This lid covers a stabiliser's controller and carries the arm that holds the camera, so a 10 N push at the camera, 61 mm above the lid's underside, passes through it. With z = 0 on the controller's top face and x forward from the middle, it meets a 57 mm square tray with locating lips 52.6 mm apart over their outer faces, and M3 screws rising on a 45 mm square to z = 6.8; the arm's foot, 32 mm wide, rests at z = 14.4 from x = −18.6 to −7.2, leans back at 45° above its heel, and has M3 threads at x = −12.5, y = ±11.9. Ten thin leads with plugs enter through the foot, a USB plug body (10.6 × 8.5 mm, its middle at z = 1.3, its lower part in the tray's own opening), a button and a lamp need access on the +y side at x = 12, −10 and 2.5, and the swinging camera frame comes down to about z = 10.5 at x = 23. Yearly need: 200.

The swinging frame limits the front and the arm needs depth at the rear, so the roof is hipped. It rises at only 16° from an 8.3 mm eave in front, and its ridge stands near the rear, round the arm's foot. At x = 23 the roof is 9.9 mm high, just under the frame.

The foot sinks 4 to 5.5 mm into a socket, but only 2.2 mm behind its heel, where the roof falls away. The socket's walls share the push with two screws from inside. The pad under it is 4 mm thick. A 15.6 mm wide way lets the plugs through and stores spare lead, so the lid can be lifted for repair.

Four 9 mm posts reach down onto the controller's corners and clamp it. Brass inserts go in from pockets in the roof, and the screws from below pull them deeper into the plastic.

It is printed in PETG with the rim and posts on the bed. The roof is supported from inside, where marks don't show. Walls are 2 mm.

The part in CadQuery (millimetres):

```python
"""Lid."""

from math import radians, sqrt, tan
import cadquery as cq

WALL = 2.0
PUSH = 0.2  # a side, between prints that push together
M3_CLEAR = 3.4
M3_INSERT = 4.0
INSERT_L = 4.0
GRIP_H = 115.0
BOX = 57.0
BOX_R = 3.0
BOSS_H = 4.0
BOSS_D = 9.0
BOARD = 50.0
BOARD_T = 1.2
BOARD_PITCH = 45.0
BOARD_Z = GRIP_H + BOSS_H
LID_Z = BOARD_Z + BOARD_T
EAVE, RIDGE_R = 8.3, 10.0
REAR_SLOPE, SIDE_SLOPE, FRONT_SLOPE = 48.0, 52.0, 16.0
POCKET_D, POCKET_FLOOR = 6.6, 7.4
USB_X, USB_W, USB_H, USB_RISE = 12.0, 12.0, 9.0, 1.3  # room for a Micro-B plug's body of 10.6 x 8.5
BUTTON_X, BUTTON_W, BUTTON_H, LAMP_X, LAMP_W = -10.0, 4.4, 7.4, 2.5, 2.4  # ways for the mode button and the status lamp
LEAD_WAY = 15.6
LEAD_WAY_T = 2.4
ARM_X = -31.5
ARM_W = 32.0
ARM_T = 13.8
KNEE_Z = 147.5
CRANK = 10.5
FOOT_X, FOOT_Z, FOOT_PAD, FOOT_SCREW_Y = -12.5, 134.6, 4.0, 11.9
HEEL_X, TOE_X = ARM_X + KNEE_Z - FOOT_Z, ARM_X + ARM_T + CRANK
DUCT_MOUTH = 6.0


def block(xs, ys, zs):
    """A box between two values on each axis."""
    middle = tuple(sum(ends) / 2 for ends in (xs, ys, zs))
    return cq.Workplane(origin=middle).box(*(abs(b - a) for a, b in (xs, ys, zs)))


def about(middle, size):
    return middle - size / 2, middle + size / 2


def roof_body(inset):
    """The lid's outer shape, or the room inside it: a hipped roof with its ridge near the rear."""
    half = BOX / 2 - inset
    rear, side, front = (tan(radians(a)) for a in (REAR_SLOPE, SIDE_SLOPE, FRONT_SLOPE))
    rear_z, side_z, front_z = (EAVE + inset * (t - sqrt(1 + t * t)) for t in (rear, side, front))
    run = (front_z - rear_z + 2 * half * front) / (rear + front)
    profile = [(-half, 0), (half, 0), (half, front_z), (run - half, rear_z + run * rear), (-half, rear_z)]
    body = (
        cq.Workplane("XZ", origin=(0, half, 0))
        .polyline(profile).close()
        .extrude(2 * half)
        .edges(">Z").fillet(RIDGE_R - inset)
    )
    gable = [(-half, 0), (half, 0), (half, side_z), (0, side_z + half * side), (-half, side_z)]
    sides = cq.Workplane("YZ", origin=(-half, 0, 0)).polyline(gable).close().extrude(2 * half)
    plan = cq.Workplane().rect(2 * half, 2 * half).extrude(30).edges("|Z").fillet(BOX_R - inset)
    return body.intersect(sides).intersect(plan)


floor = FOOT_Z - LID_Z
outer, room, skin = roof_body(0), roof_body(WALL), roof_body(WALL / 2)

# Posts that clamp the controller, and the pad under the arm
inside = (
    cq.Workplane()
    .rarray(BOARD_PITCH, BOARD_PITCH, 2, 2)
    .circle(BOSS_D / 2)
    .extrude(30)
    .union(block((-BOX / 2, TOE_X + PUSH + WALL), about(0, ARM_W + 2 * PUSH + 2 * WALL), (floor - FOOT_PAD, 30)))
    .intersect(skin)
)
lid = outer.cut(room).union(inside)

# Pockets for the inserts; the screws come from under the tray
lid = (
    lid.copyWorkplane(cq.Workplane("XY", origin=(0, 0, 30)))
    .rarray(BOARD_PITCH, BOARD_PITCH, 2, 2)
    .cboreHole(M3_CLEAR, POCKET_D, 30 - POCKET_FLOOR)
    .rarray(BOARD_PITCH, BOARD_PITCH, 2, 2)
    .hole(M3_INSERT, 30 - POCKET_FLOOR + INSERT_L + 1)
)

# Socket for the arm's foot, with the way for the leads and their spare length
socket = [(HEEL_X - PUSH, floor), (TOE_X + PUSH, floor), (TOE_X + PUSH, floor + 8), (HEEL_X - PUSH - 8, floor + 8)]
lid = (
    lid.cut(cq.Workplane("XZ", origin=(0, ARM_W / 2 + PUSH, 0)).polyline(socket).close().extrude(ARM_W + 2 * PUSH))
    .cut(block(about(FOOT_X, DUCT_MOUTH), about(0, LEAD_WAY), (0, floor)))
    .cut(block((FOOT_X, 0), about(0, LEAD_WAY), (0, floor - LEAD_WAY_T)))
)
lid = (
    lid.copyWorkplane(cq.Workplane("XY", origin=(FOOT_X, 0, floor)))
    .pushPoints([(0, -FOOT_SCREW_Y), (0, FOOT_SCREW_Y)])
    .hole(M3_CLEAR, FOOT_PAD)
)

# Openings for the USB plug, the mode button and the lamp
for x, width, height in ((USB_X, USB_W, USB_RISE + USB_H / 2), (BUTTON_X, BUTTON_W, BUTTON_H), (LAMP_X, LAMP_W, LAMP_W)):
    lid = lid.cut(block(about(x, width), (BOARD / 2, BOX / 2), (0, height)))

result = lid
```
